- Leads the heat of a motor drive's six power transistors into a flat aluminium wall, and insulates them from it at up to 59 V.
- Places are from the shaft axis, angles from +X. The transistors are 3.3 mm square and sit in pairs at radius 15.8 mm, at 232°, 270° and 308°, each 2.2 mm to one side of its pair's centre line.
- When the board is screwed down, 0.8 mm is left between their tops and the wall. Heights vary a little from one to the next.
- The wall has a bearing bore with a 16.6 mm mouth in its middle. Round posts of 6 mm stand at radius 20.3 mm, at 205° and 335°.
- It must stay in place while the board is lowered on it.
- One a motor, 12,000 a year.

The six tops will not lie quite level, so the gap is filled with something soft: filled silicone sheet, 1.0 mm thick, squeezed by a fifth to 0.8 mm. Its own tack holds it to the wall until the board comes down.

One arc covers all six transistors, which means one piece to lay instead of six. It runs from radius 13 to 18.8 mm over 108°. The transistors reach from 14.15 to 17.9 mm, so about 1 mm is spare in and out. At the two ends only 0.2 mm is spare, so the pad must be laid with care. More arc would bring it closer to the posts, which it now clears by about 1 mm.

The outline is cut on a steel-rule die, with 1 mm corner radii.

The model, in FreeCAD:

```python
"""Thermal pad."""

import FreeCAD as App
import Part
from FreeCAD import Vector

PAD_T = 1
PAD_R, PAD_ARC = (13, 18.8), 108

pad = Part.makeCylinder(PAD_R[1], PAD_T, Vector(0, 0, 0), Vector(0, 0, 1), PAD_ARC)
pad = pad.rotated(Vector(0, 0, 0), Vector(0, 0, 1), 270 - PAD_ARC / 2)
pad = pad.cut(Part.makeCylinder(PAD_R[0], PAD_T))
corners = [e for e in pad.Edges if e.BoundBox.ZLength > PAD_T / 2]
pad = pad.makeFillet(1, corners)

result = pad
Part.show(result)
```
